- Floor of a bench instrument tower 220 mm wide and 560 mm deep. It must stay square while a 110 mm sliding unit is pulled out.
- Datum: left outer face (x), foremost plane of the door's bowed face, leaving out the grip, which stands 15 mm further forward (y), bench (z). Underside at z 10, on four feet 20 mm across at x 18 and 202, y 58 and 510.
- Load: about 34 kg including full bottles, or about 83 N a foot.
- Side panels, 1.5 mm thick: screws at y 90, 290, 490, z 23.
- Inner walls stand on it: screws at x 21 and 199, y 85 and 133.
- Slides: M3 screws from below at x 48 and 172, y 100 and 320.
- Rear panel's foot: screws from below at x 145 and 200, y 547.
- Drain elbow for a 16 mm hole at (110, 68).
- Occasional spills of dilute acid and alkali.
- The tower holds a mains supply. The floor is earthed through its screws to the rear panel, which carries the earth stud.
- 800 a year.

Almost every neighbour screws to this floor, so it is one 2 mm steel sheet with all its holes cut in a single laser setting. That keeps slides, walls and drain true to each other.

Both long edges turn up 20 mm. The flanges stiffen the sheet and take the side-panel screws at z 23; once joined, the tall side panels carry the load between the feet. The flanges stop short, at y 44 and 536, while the flat floor runs on from y 36 to 558. The flat rear end lets the rear panel's foot lie on it.

Ten 4.2 mm holes take pressed-in M3 nuts, because 2 mm of sheet holds too little thread. Six more are plain 3.4 mm clearance holes for screws from below. Low-carbon steel folds easily, and powder coat protects it from spills. The coat is masked round every screw hole, so that the screws bond the floor to the earthed rear panel.

The model, in FreeCAD:

```python
"""Tower base."""

import FreeCAD as App
import Part
from FreeCAD import Vector

LEFT = Vector(-1, 0, 0)
RIGHT = Vector(1, 0, 0)
UP = Vector(0, 0, 1)
SHEET, PLATE = 1.5, 2  # the two sheet gauges; the inside bend radius is one thickness
M3_CLEAR = 3.4
CLINCH_D = 4.2  # the hole of a self-clinching M3 nut; every thread in sheet is such a nut


def row(first, pitch, count):
    return [first + pitch * k for k in range(count)]


def block(x0, x1, y0, y1, z0, z1):
    return Part.makeBox(x1 - x0, y1 - y0, z1 - z0, Vector(x0, y0, z0))


def drill(places, d, way=UP, depth=PLATE):
    """A hole from each place, going the given way."""
    return [Part.makeCylinder(d / 2, depth, place, way) for place in places]


def trough(x0, x1, y0, y1, z0, z1, radius):
    """A block with its two long bottom edges rounded."""
    body = block(x0, x1, y0, y1, z0, z1)
    edges = [e for e in body.Edges
             if abs(e.CenterOfMass.z - z0) < 0.01 and abs(e.Length - (y1 - y0)) < 0.01]
    return body.makeFillet(radius, edges)


SLIDE_LOW_HOLES = (30, 250)
ELBOW_D = 16
TOWER_W = 220
TOWER_D = 560
FOOT_H = 10
TOWER_FRONT = 36  # the base begins here
FLANGE = 20
WALL_X = 13
WALL_FRONT = 60
BAY_BACK = 148
SLIDE_Y, SLIDE_X = 70, 48
TOWER_DRAIN = (TOWER_W / 2, 68)

case_stations = row(90, (TOWER_D - 160) / 2, 3)

# Hold the rear panel's foot on the base.
heel_screws = [Vector(x, TOWER_D - 13, FOOT_H) for x in (TOWER_W / 2 + 35, TOWER_W - 20)]

wall_feet = [Vector(x, y, FOOT_H)
             for x in (WALL_X + 8, TOWER_W - WALL_X - 8)
             for y in (WALL_FRONT + 25, BAY_BACK - 15)]

slides = [Vector(x, SLIDE_Y + y, FOOT_H)
          for x in (SLIDE_X, TOWER_W - SLIDE_X)
          for y in SLIDE_LOW_HOLES]

# base pan: a folded channel and a flat floor that runs on past its ends
y0, y1 = TOWER_FRONT + 8, TOWER_D - 24
outside = trough(SHEET, TOWER_W - SHEET, y0, y1, FOOT_H, FOOT_H + FLANGE, 2 * PLATE)
inside = trough(SHEET + PLATE, TOWER_W - SHEET - PLATE, y0, y1, FOOT_H + PLATE, FOOT_H + FLANGE, PLATE)
floor = block(8, TOWER_W - 8, TOWER_FRONT, TOWER_D - 2, FOOT_H, FOOT_H + PLATE)
base = outside.cut(inside).fuse(floor).removeSplitter()

holes = drill(heel_screws, M3_CLEAR)
holes += drill([Vector(SHEET, y, FOOT_H + 13) for y in case_stations], CLINCH_D, RIGHT)
holes += drill([Vector(TOWER_W - SHEET, y, FOOT_H + 13) for y in case_stations], CLINCH_D, LEFT)
holes += drill(wall_feet, CLINCH_D)
holes += drill(slides, M3_CLEAR)
holes += drill([Vector(*TOWER_DRAIN, FOOT_H)], ELBOW_D)
base = base.cut(Part.makeCompound(holes))

result = base
Part.show(result)
```
